Upper grip of a claw clipper, 300,000 a year, used wet. Datum: jaw pivot; x to the tail, y up, z = 0 on its blade's back face.

- Blade: 1.8 mm steel (z 0 to 1.8). Its tang is centred on (11, 7), (28, 13) and (55, 19), ends at x = 68, and has a 3.4 mm hole at (26, 13.3).
- Hand: 150 N downward at x = 52.
- Spring: 7.4 mm outside, along y at x = 24.8, z = -1.5; seat at y = 7.
- Latch: sprung steel, needs a 1.2 mm gap behind the blade; turns 30 degrees about (17, 8.3) between stops. Its tail, a leaf spring, sweeps the tang's back as far as 14 mm from there.
- Latch screw: 4.2 mm head on the blade's front; 2.2 mm forming thread from z = -1.2 to -6.2.
- Opening stop: the other blade's heel, z 0 to -1.8, arrives along (6.4, 2.4) to (8.7, 5.6).
- Closing stop: a 2.5 x 6 mm peg pushes up at x = 31.3, y = 3.7 with 250 N.
- Room: z -8.5 to 5, y up to 25, x up to 100.

ABS moulded over the finished blade gives a grip without seams or fasteners, and plastic through the tang's hole locks it on. The mould parts at z = 0.

The body is about 11 mm thick at the front and thins towards the tail. Its back is cored out to avoid sink, leaving 2.5 mm side walls and seven ribs, 1.4 mm thick. As far as x = 67 the cores end on the tang and prop it against the melt.

One slide forms the spring pocket, 7.8 mm at its seat and tapered 6 degrees so that the spring can bow. Another forms the 1.2 mm latch slot, whose floor and back wall are the latch's stops. A 2.5 mm cheek closes the slot, and a boss with a 1.7 mm pilot hole takes the screw.

A small shoulder at the front is cut to the heel's outline at full opening. Where the peg lands, about 5 mm of plastic is backed by the tang's edge.

The part in FreeCAD (millimetres):

```python
"""Upper handle."""

import FreeCAD as App
import Part
from FreeCAD import Vector
from math import radians, sin, tan

BLADE_T = 1.8  # ground from 2 mm strip
JAW = [(12, 10.4, 4), (-17, 3.4, 0), (-22, 3.1, 0), (-26.7, 3.1, 3), (-26.7, -3.4, 3)]
HEEL = [(6, -8.5, 0.9), (5, -4.6, 8), (7.2, 2.4, 1)]
TANG = [(11.2, 4.5, 2), (18.8, 4.5, 2), (22, 9.4, 2), (33, 8.6, 2), (39, 14.6, 12), (55, 18.6, 25), (67, 14.3, 1.4),
        (68, 17.2, 1.4), (55, 21.7, 28), (36, 17.4, 15), (24, 17.5, 3)]  # runs on through the grip
KEY_AT, KEY_D = (26, 13.3), 3.4  # the handle's plastic runs through the tang
LATCH_AT = (17, 8.3)
LATCH_HOLE = 2.9  # in tang and latch, for the latch screw's shoulder
WIDEST, TAIL = (52, 22.5), (93.3, 12.2)
HEAD = [(34.2, 4, 2.5, 1.8), (6.6, 1.3, 0.9, 3.5), (12.4, 6.4, 1, 1.3), (8.6, 11.6, 1.3, 1.7), (22.4, 22.1, 1.6, 1.8)]
GRIP = [(25.5, 20.6, 1.6), (31, 19.7, 1.8), (40, 21.3, 2.2), (*WIDEST, 2.6), (64, 20.9, 2.7), (72, 17.9, 2.9),
        (78, 15.1, 3), (82, 14.4, 3), (86, 15, 3), (89.5, 15.8, 3), (92.3, 14.7, 3), (*TAIL, 3),
        (92, 9.6, 3), (88, 7.9, 3), (82, 7.2, 3), (76, 7.9, 3), (71, 10, 2.9), (64, 13.8, 2.7),
        (55, 15.4, 2.6), (46, 13.6, 2.4), (40, 10, 2.1), (37, 7, 1.8)]
ROUNDING = [(0, 0), (0.4, 0.06), (0.73, 0.25), (0.92, 0.55), (1, 1)]  # shares of the height and of the reach
FRONT, BACK, BACK_SLOPE = 4, 7.4, 1.4  # from the parting; the handle thins toward its tail
BACK_ROUNDING, BACK_REACH = [(0, 0), (0.3, 0.06), (0.6, 0.17), (0.85, 0.44), (1, 1)], 1.6
SLOT_FLOOR, SLOT_DRAFT = 5.1, 0.7  # of the latch's slot
SHOULDER, SHOULDER_H = [(6, 2.7, 0), (11, 2.7, 0), (14, SLOT_FLOOR, 0), (6, SLOT_FLOOR, 0)], 3  # stops the opening
WALL = 2.5
DRAFT = 1.2
FLOOR_CHAMFER = 0.4
CHANNEL_END = [(34.4, 7.3, 0.8), (32.1, 7, 0.6), (34.8, 17.7, 1)]
RIBS_X, RIB_T = range(39, 85, 7), 1.4
RECESS = [(31.4, 8.9, 0.6), (19.2, 8.9, 1), (19.2, 4.4, 0.6), (12.6, 3.8, 0.5), (14.8, 6.4, 1), (11.6, 11.2, 0.8),
          (22.5, 19.2, 2), (28, 17.5, 5), (32.8, 17.3, 1)]
BOSS_W, BOSS_L = 4.6, 6.6
CHEEK_X = 22  # the slot's cheek ends here; from here towards the tail the recess goes down to the tang, as room for the latch's leaf
SPRING_X = 24.8
SPRING_Z = -1.5
SPRING_FITTED = 14
POCKET_D, POCKET_TAPER = 7.8, 6  # the taper lets the spring bow
LATCH_T = 0.8
HUB_R = 2.7
KINK_H = 0.4
SLOT = [(20, SLOT_FLOOR, HUB_R), (20, 9.1, 0), (CHEEK_X, 9.2, 0), (CHEEK_X, 14.8, 0), (15.3, 15, 0),
        (9.8, 21, 0)]  # its floor and back wall stop the latch
COUNTERBORE = 4.6
PILOT_D = 1.7
OPEN = 22
SLOT_T = LATCH_T + KINK_H


def corner_arc(before, corner, after, radius):
    """The start, middle and end of the arc that rounds a corner."""
    back, on = (before - corner).normalize(), (after - corner).normalize()
    half = back.getAngle(on) / 2
    reach = radius / tan(half)
    middle = corner + (back + on).normalize() * (radius / sin(half) - radius)
    return corner + back * reach, middle, corner + on * reach


def trace(start, arcs):
    """A path from a point along arcs, joined by lines."""
    path = []
    for first, middle, last in arcs:
        path.append(Part.LineSegment(start, first).toShape())
        if (last - first).Length > 1e-6:
            path.append(Part.Arc(first, middle, last).toShape())
        start = last
    return path


def plate(corners):
    """An outline from corners (x, y, radius)."""
    points, n = [Vector(*c[:2]) for c in corners], len(corners)
    arcs = [corner_arc(points[i - 1], points[i], points[(i + 1) % n], corners[i][2]) for i in range(n)]
    return Part.Wire(trace(arcs[-1][-1], arcs))


def smooth_curve(points, tangents, run):
    """A cubic spline through points at the parameters in run, with the end tangents as its end derivatives."""
    n = len(points)
    steps = [b - a for a, b in zip(run, run[1:])]
    slopes = [tangents[0]] + [Vector() for _ in range(n - 2)] + [tangents[1]]
    for _ in range(60):  # each sweep at least halves the error
        for i in range(1, n - 1):
            h, k = steps[i - 1], steps[i]
            chords = (points[i] - points[i - 1]) * (3 * k / h) + (points[i + 1] - points[i]) * (3 * h / k)
            slopes[i] = (chords - slopes[i - 1] * k - slopes[i + 1] * h) * (0.5 / (h + k))
    poles = [points[0], points[0] + slopes[0] * (steps[0] / 3)]
    for i in range(1, n - 1):
        h, k = steps[i - 1], steps[i]
        poles.append(
            points[i]
            + slopes[i] * ((h + k) / 3)
            + slopes[i + 1] * (h / 3)
            - (points[i + 1] - points[i]) * (h / k)
        )
    poles += [points[-1] - slopes[-1] * (steps[-1] / 3), points[-1]]
    curve = Part.BSplineCurve()
    curve.buildFromPolesMultsKnots(poles, [4] + [1] * (n - 2) + [4], run, False, 3)
    return curve.toShape()


def contour(corners, curve, reach):
    """A wire of rounded corners and one smooth curve, each point moved inward by its reach."""
    given, points, n = [Vector(*p[:2]) for p in corners + curve], [], len(corners)
    for i, point in enumerate(given):
        way = (point - given[i - 1]).normalize() + (given[(i + 1) % len(given)] - point).normalize()
        way.normalize()
        points.append(point + Vector(way.y, -way.x, 0) * reach[i])
    tangents = [(points[i] - points[i - 1]).normalize() for i in (n, 0)]
    run = [0.0]
    for a, b in zip(given[n:], given[n + 1:]):
        run.append(run[-1] + (b - a).Length)
    line = [points[-1], *points[:n + 1]]
    arcs = [corner_arc(*line[i:i + 3], corners[i][2]) for i in range(n)]
    path = trace(line[0], arcs)
    path.append(Part.LineSegment(arcs[-1][-1], points[n]).toShape())
    path.append(smooth_curve(points[n:], tangents, run))
    return Part.Wire(path)


def grip_channel():
    """The ribbed hollow in the back of a grip. Its first pockets end on the tang, which their cores prop in the mould."""
    sections = []
    for z, ease in ((-BACK, 0), (FRONT - WALL - FLOOR_CHAMFER, 0), (FRONT - WALL, FLOOR_CHAMFER)):
        lean = (BACK + z) * tan(radians(DRAFT)) + ease
        reaches = [lean] * len(CHANNEL_END) + [WALL + lean] * len(GRIP)
        sections.append(contour(CHANNEL_END, GRIP[2:-1], reaches).translated(Vector(0, 0, z)))
    root = RIB_T / 2
    tip = root - (FRONT + BACK) * tan(radians(DRAFT / 2))
    ribs = []
    for x in RIBS_X:
        corners = [(x - root, FRONT), (x + root, FRONT), (x + tip, -BACK), (x - tip, -BACK), (x - root, FRONT)]
        profile = Part.makePolygon([Vector(a, 0, z) for a, z in corners])
        ribs.append(Part.Face(profile).extrude(Vector(0, WIDEST[1], 0)))
    return (
        Part.makeLoft(sections, True, True)
        .cut(ribs)
        .cut(Part.makeBox(RIBS_X[4], WIDEST[1], BACK))
    )


def tang_recess():
    """The hollow behind the tang. The slot's cheek and a boss for the latch screw stand in it."""
    lean = BACK * tan(radians(DRAFT))
    mouth = plate(RECESS).translated(Vector(0, 0, -BACK))
    floor = plate(RECESS).makeOffset2D(-lean).Wires[0]
    cheek = Part.makeBox(CHEEK_X, WIDEST[1], BACK, Vector(0, 0, -SLOT_T - WALL))
    middle, y = LATCH_AT[0] - BOSS_W / 2, LATCH_AT[1]
    left, right = middle - BOSS_L / 2, middle + BOSS_L / 2
    sections = []
    for z, r in ((-BACK, BOSS_W / 2), (0, BOSS_W / 2 + lean)):
        ends = [
            (Vector(left, y + r, z), Vector(left - r, y, z), Vector(left, y - r, z)),
            (Vector(right, y - r, z), Vector(right + r, y, z), Vector(right, y + r, z)),
        ]
        sections.append(Part.Wire(trace(ends[-1][-1], ends)))
    boss = Part.makeLoft(sections, True, True)
    return Part.makeLoft([mouth, floor], True, True).cut(cheek).cut(boss)


def spring_pocket():
    depth = SPRING_FITTED / 2
    return Part.makeCone(
        POCKET_D / 2,
        POCKET_D / 2 + depth * tan(radians(POCKET_TAPER)),
        depth,
        Vector(SPRING_X, depth, SPRING_Z),
        Vector(0, -1, 0),
    )


def latch_slot(mouth_x=0):
    above = Part.makeBox(2 * WIDEST[1], 2 * WIDEST[1], BACK, Vector(-WIDEST[1], -WIDEST[1], 0))
    above.Placement = App.Placement(
        Vector(LATCH_AT[0] + HUB_R, 0, -SLOT_T), App.Rotation(Vector(0, 1, 0), -SLOT_DRAFT)
    )
    outline = plate(SLOT + [(mouth_x, y, 0) for _, y, _ in (SLOT[-1], SLOT[0])])
    return Part.Face(outline).extrude(Vector(0, 0, -BACK)).common(above)


def handle_body():
    """The rounded body with its spring pocket."""
    front = [p[-1] for p in HEAD + GRIP]
    back = front[:len(HEAD)] + [BACK_REACH] * len(GRIP)
    halves = []
    for face, slope, rounding, reaches in ((FRONT, 0, ROUNDING, front), (-BACK, -BACK_SLOPE, BACK_ROUNDING, back)):
        sections = []
        for height, share in rounding:
            section = contour(HEAD, GRIP, [share * reach for reach in reaches])
            section.Placement = App.Placement(
                Vector(0, 0, height * face), App.Rotation(Vector(0, 1, 0), height * slope)
            )
            sections.append(section)
        halves.append(Part.makeLoft(sections, True, False, False, 8))
    return halves[0].fuse(halves[1]).cut(spring_pocket())


# the shoulder fits the heel of the open rear blade
rear_blade = (
    Part.Face(plate(JAW + HEEL + TANG))
    .extrude(Vector(0, 0, -SHOULDER_H))
    .mirror(Vector(0, 0, 0), Vector(0, 1, 0))
    .rotated(Vector(0, 0, 0), Vector(0, 0, 1), -OPEN)
)
shoulder = Part.Face(plate(SHOULDER)).extrude(Vector(0, 0, -SHOULDER_H)).cut(rear_blade)

front_blade = (
    Part.Face(plate(JAW + HEEL + TANG))
    .extrude(Vector(0, 0, BLADE_T))
    .cut(Part.makeCylinder(KEY_D / 2, BLADE_T, Vector(*KEY_AT, 0)))
)

handle = (
    handle_body()
    .fuse(shoulder)
    .cut(grip_channel())
    .cut(tang_recess())
    .cut(latch_slot())
    .cut(Part.makeCylinder(PILOT_D / 2, FRONT + BACK, Vector(*LATCH_AT, -BACK)))
    .cut(Part.makeCylinder(COUNTERBORE / 2, FRONT - BLADE_T, Vector(*LATCH_AT, BLADE_T)))
    .cut(Part.makeCylinder(LATCH_HOLE / 2, FRONT, Vector(*LATCH_AT, 0)))
    .cut(front_blade)
    .removeSplitter()
)

result = handle
Part.show(result)
```
